Owners lift out the robot's sweeping roller to cut away hair, and its left bearing comes out with it. Design that bearing, for 50,000 robots a year.

The roller ends in an acetal journal, 4 mm across and 6.9 mm long, which turns at 1,200 rpm. A felt ring sits at its shoulder. The bearing's outer end lies in a niche that is open below: 12.3 mm wide, with its roof 6.1 mm above the axis. The niche begins 6.1 mm behind the felt's outer face; nearer the roller, the trough leaves the bearing free at its sides and above. A removable guard closes the niche from below, with ribs 6 mm under the axis. A stop on the guard stands 8.8 mm behind the felt's outer face.

The bearing must not turn with the roller, and must go back without any thought about which way up. Side load is 6.3 N in a jam. Fine dust reaches the niche.

A square block can't turn in its niche, and it fits in any of four positions, so the owner can't put it in wrongly. It is 12 mm square and 8.5 mm long, which leaves 0.3 mm before the guard's stop. Roof, ribs and stop trap it, so it needs no fastener. The niche holds only its last 2.4 mm, which is enough to keep it from turning.

Nylon suits the acetal journal, since unlike plastics wear each other less. In a jam the pressure is 6.3 N / (4 x 6.8 mm) = 0.23 MPa if the whole journal bears. Against a sideways load the niche backs only the last 0.8 mm of the journal; if that bore it all, the pressure would be 6.3 N / (4 x 0.8 mm) = 2 MPa, still far below the strength of moist nylon, about 40 MPa.

The bore is 4.25 mm at its mouth and blind: a 1.5 mm end wall keeps dust from coming in behind. A solid block would sink and pull the bore out of round. It is therefore cored to a 6.6 mm tube inside walls of about 1.3 mm, all drawn from the open end in a plain two-part mould.

CAD program (CadQuery, mm):

```python
"""Roller cap. The idle bearing; z = 0 is its closed end"""

import cadquery as cq

THIN = 1.5
TALL_DRAFT = 0.55
CAP_SIZE = 12
HEIGHT = 8.5


def tile(size, r):
    return cq.Sketch().rect(size, size).vertices().fillet(r)


top = cq.Workplane("XY", origin=(0, 0, HEIGHT))
depth = HEIGHT - THIN

body = cq.Workplane("XY").placeSketch(tile(CAP_SIZE, 1)).extrude(HEIGHT, taper=TALL_DRAFT)
recess = top.placeSketch(tile(CAP_SIZE - 2.6, 0.5)).extrude(-depth, taper=TALL_DRAFT)
# The post widens towards the closed end
post = top.circle(6.6 / 2).extrude(-depth, taper=-TALL_DRAFT)
bore = top.circle(4.25 / 2).extrude(-depth, taper=TALL_DRAFT)

result = body.cut(recess).union(post).cut(bore)
```
